- Purpose: the top of a round lifting magnet. It leads the flux from the centre pole to the outer ring and closes the coil space.
- Datum: the magnet's axis and the plate's underside.
- Centre pole: 188 mm across below the plate, with a 118 mm spigot that passes through and is welded on top.
- Outer ring: 456 mm outside, 416 mm bore, top outer edge bevelled 5 mm for a weld.
- Terminal post: 44 mm spigot, 10 mm long, from above at radius 130.
- Two 2.6 mm coil wires in sleeving leave the coil at radii 106 and 199 on the post's side and run to the post, 24 mm apart. They need 5 mm of height; the coil's 2 mm cheek has a 28 mm wide slot there.
- Potting compound is poured in from above; air must escape.
- Flux: 23 mWb. Outdoors; 200 a year.

Flux sets the thickness. Where it leaves the centre pole, 30 mm of steel gives 0.023 / (π × 0.188 × 0.030) = 1.3 T, below saturation. Mild steel S235 carries flux well and welds easily.

The diameter is 446 mm, level with the top of the ring's bevel, so the weld lies in the step between them. Bores of 118.4 and 44.4 mm let both spigots slide in before welding.

A groove 28 mm wide and 3 mm deep runs underneath from radius 104 to 205. With the cheek's 2 mm slot it gives the wires their 5 mm, and it ends inside the ring's bore, so the joint stays closed.

Two holes, at radii 186 and 98 on opposite sides, fill and vent the shell. Their M8 threads then take plugs. The blank is flame-cut oversize, held by these holes and milled round, then turned over for the groove. The top edge is rounded 4 mm.

The part in CadQuery (millimetres):

```python
"""Back plate."""

import cadquery as cq

BACK_D, BACK_T, BACK_EDGE = 446, 30, 4
FILL_HOLES = [(-186, 0), (98, 0)]
FILL_M = 8
FILL_DRILL = 6.8
FILL_TAP = 14
POLE_SPIGOT_D = 118
WELD_PLAY = 0.4
LEAD_SLOT_W, LEAD_SLOT_FROM = 28, 104
LEAD_WAY_DEPTH, LEAD_WAY_TO = 3, 205  # a groove under the back plate, over the cheek's slot: the tails run in it in glass sleeving
POST_R = 130
POST_SPIGOT_D = 44


def lead_way():
    """The groove for the coil's tails; the underside of the back plate is z = 0."""
    return (
        cq.Workplane("XY")
        .center(-(LEAD_SLOT_FROM + LEAD_WAY_TO) / 2, 0)
        .slot2D(LEAD_WAY_TO - LEAD_SLOT_FROM, LEAD_SLOT_W)
        .extrude(LEAD_WAY_DEPTH)
    )


plate = (
    cq.Workplane("XY")
    .circle(BACK_D / 2)
    .extrude(BACK_T)
    .faces(">Z")
    .edges()
    .fillet(BACK_EDGE)
)
plate = (
    plate.faces(">Z")
    .workplane(origin=(0, 0, BACK_T))
    .hole(POLE_SPIGOT_D + WELD_PLAY)
    .pushPoints([(-POST_R, 0)])
    .hole(POST_SPIGOT_D + WELD_PLAY)
    .pushPoints(FILL_HOLES)
    .hole(FILL_DRILL)
    .pushPoints(FILL_HOLES)
    .hole(FILL_M, FILL_TAP)
    .cut(lead_way())
)

result = plate
```
